We need the housing for the 80 W motor of a bench vacuum pump. It holds the stator, sheds its heat and joins the front motor flange to the rear end shield.

Measure from the flange's seating face, about the shaft axis. The stator pack is 90 mm in diameter and lies from 13.5 to 57.5 mm. The shield seats at 71 mm. The flange's spigot is 88.74 mm in diameter and the shield's 89.88 mm, both 3 mm long. They carry the rotor's bearings, and the air gap is only 0.3 mm.

Four M4 tie bolts pass outside at radius 55 mm, at 35, 145, 235 and 305° from horizontal. A fan blows forward from the shield through a ring between radii 48 and 60.5 mm. A 14 mm silencer runs below, its axis 63.5 mm under the shaft and 12 mm aside.

Peak torque is 1.5 Nm. Duty is continuous at up to 40 °C ambient; a thermal cut-out guards the winding. Volume: 3,000 a year.

Heat and a firm grip on the stator decide this part. I extrude it in 6063-T6, because the fins run along the air stream and one section serves the whole length. It is sawn, faced and bored.

There are 36 fins. The 26 of full height stand 12 mm tall, and their flanks alone give 26 × 2 × 12 × 71 = 44,000 mm², twice the surface of a plain 98 mm tube. Spaced at 10°, they leave a gap for each tie bolt. The upper and lower fins stop level, 53 mm above and below the axis; at full height one of the lower ones would hit the silencer.

The bore is 89.84 mm, so the heated shell shrinks onto the stator 0.16 mm tight. Hoop stress is about 0.16 / 90 × 70,000 = 124 MPa. An 88.7 mm step at 13.5 mm sets the stator's position. Seat and step are bored in one chucking, because the air gap allows little eccentricity. Both mouths are 0.04 mm smaller than their spigots; the stator opens them slightly.

The model, in CadQuery:

```python
"""Motor shell."""

from math import radians, sin
import cadquery as cq

CASE_Y = 66
CASE_Z = 53
FLANGE_T = 13
SHELL_L = 71
SHELL_Y = CASE_Y + FLANGE_T
SHELL_R, FIN_R, FINS = 49, 61, 36
SHELL_BORE = 89.84
SHELL_STEP = 88.7
STACK_L = 44
STACK_Y = SHELL_Y + (SHELL_L - STACK_L) / 2


def fin(angle):
    tip = min(FIN_R, CASE_Z / max(abs(sin(radians(angle))), 0.1))  # the upper and lower fins end level, CASE_Z from the axis
    section = (
        cq.Sketch()
        .polygon([(SHELL_R - 1, -1.2), (tip, -0.75), (tip, 0.75), (SHELL_R - 1, 1.2), (SHELL_R - 1, -1.2)])
        .vertices(">X")
        .fillet(0.6)
    )
    return cq.Workplane("XY").placeSketch(section).extrude(SHELL_L).rotate((0, 0, 0), (0, 0, 1), angle)


r, step = SHELL_BORE / 2, STACK_Y - SHELL_Y

shell = cq.Workplane("XY").circle(SHELL_R).circle(SHELL_STEP / 2).extrude(SHELL_L)
for angle in range(0, 360, 360 // FINS):
    shell = shell.union(fin(angle))

bore = (
    cq.Workplane("XZ")
    .polyline([(0, step), (r, step), (r, SHELL_L - 0.6), (r + 0.3, SHELL_L), (0, SHELL_L)])
    .close()
    .revolve(360, (0, 0), (0, 1))
)

result = shell.cut(bore)
```
